- Lower half of a rear hinge on a wooden box; the lid turns on it. Two per box, 400 a year.
- Datum: the hinge axis; y up, z away from the wall.
- Wall: 12 mm hardwood, face at z = −3.6, reaching from y = 2.5 down to y = −81.5.
- Pin: 3 mm, riveted over at both ends, made for a hinge 40 mm long overall.
- The lid's half has one middle knuckle, 22 mm long and 6.2 mm across.
- Load: 50 N upward when the box is carried by its lid.
- It shows on the back of the box, in indoor air.

The axis stands 3.6 mm off the wall. A knuckle curled from 1.5 mm sheet would be only 3.1 mm in radius, so a sheet leaf would need a 0.5 mm joggle. I cast the leaf instead, in brass CC754S by lost wax, and drill the bore to 3.1 mm.

Two knuckles, each 8.8 mm long and 7 mm across, leave 22.4 mm for the lid's knuckle. A sloping web joins each to the 2.5 mm plate.

The plate starts 3.5 mm below the axis, clear of the lid's knuckle. It is 40 mm wide at the top, narrows to a waist and ends in a point 56 mm down. Two 2.5 mm rivets through the wall, 16 and 42 mm below the axis, take about 25 N each in shear. Nails would rely on their grip in the wood.

The model, in OpenSCAD:

```openscad
// Body leaf.

$fn = 96;

OVERHANG = 0.5;
LEAF_T = 1.52;
STRAP_W = 40;
STUD_HOLE = 2.7;
KNUCKLE_BORE = 3.2;
DRILLED_BORE = 3.1;
END_PLAY = 0.2;
HINGE_KNUCKLE = 22;
BUTT_T = 2.5;
BUTT_R = 3.5;
BUTT_STUDS = [-16, -42];
HINGE_OUT = OVERHANG + LEAF_T + KNUCKLE_BORE / 2;

back = -HINGE_OUT;
face = BUTT_T - HINGE_OUT;

knuckle_length = (STRAP_W - HINGE_KNUCKLE) / 2 - END_PLAY;

eps = 0.01;

// Points of the arc from p to q, without p; a positive sag bulges to the left.
function sagitta_arc(p, q, sag, steps = 24) =
    let (
        h = norm(q - p) / 2,
        u = (q - p) / (2 * h),
        n = [-u[1], u[0]],
        r = (h * h + sag * sag) / (2 * sag),
        a = 2 * atan(sag / h),
        centre = (p + q) / 2 + (sag - r) * n
    )
    [for (i = [1:steps])
        let (t = a * (2 * i / steps - 1))
        i == steps ? q : centre + r * (cos(t) * n + sin(t) * u)];

module half_outline() {
    polygon(concat(
        [[0, -BUTT_R], [STRAP_W / 2, -BUTT_R], [STRAP_W / 2, -16]],
        sagitta_arc([STRAP_W / 2, -16], [6, -32], 3),
        sagitta_arc([6, -32], [9.5, -42], 1.2),
        sagitta_arc([9.5, -42], [3, -50], 1.2),
        sagitta_arc([3, -50], [0, -56], -0.6)
    ));
}

module plate() {
    translate([0, 0, back])
        linear_extrude(BUTT_T)
            union() {
                half_outline();
                mirror([1, 0]) half_outline();
            }
}

module studs() {
    for (y = BUTT_STUDS)
        translate([0, y, back - eps])
            cylinder(d = STUD_HOLE, h = BUTT_T + 2 * eps);
}

module web() {
    polygon([
        [-3 * BUTT_R, back],
        [-3 * BUTT_R, face],
        [0, BUTT_R / 2],
        [0, -BUTT_R],
        [-BUTT_R, back]
    ]);
}

// Runs inwards from the end of the strap.
module knuckle() {
    translate([STRAP_W / 2, 0, 0])
        mirror([1, 0, 0])
            rotate([90, 0, 90])
                linear_extrude(knuckle_length)
                    difference() {
                        union() {
                            circle(r = BUTT_R);
                            web();
                        }
                        circle(d = DRILLED_BORE);
                    }
}

module leaf() {
    difference() {
        union() {
            plate();
            knuckle();
            mirror([1, 0, 0]) knuckle();
        }
        studs();
    }
}

leaf();
```
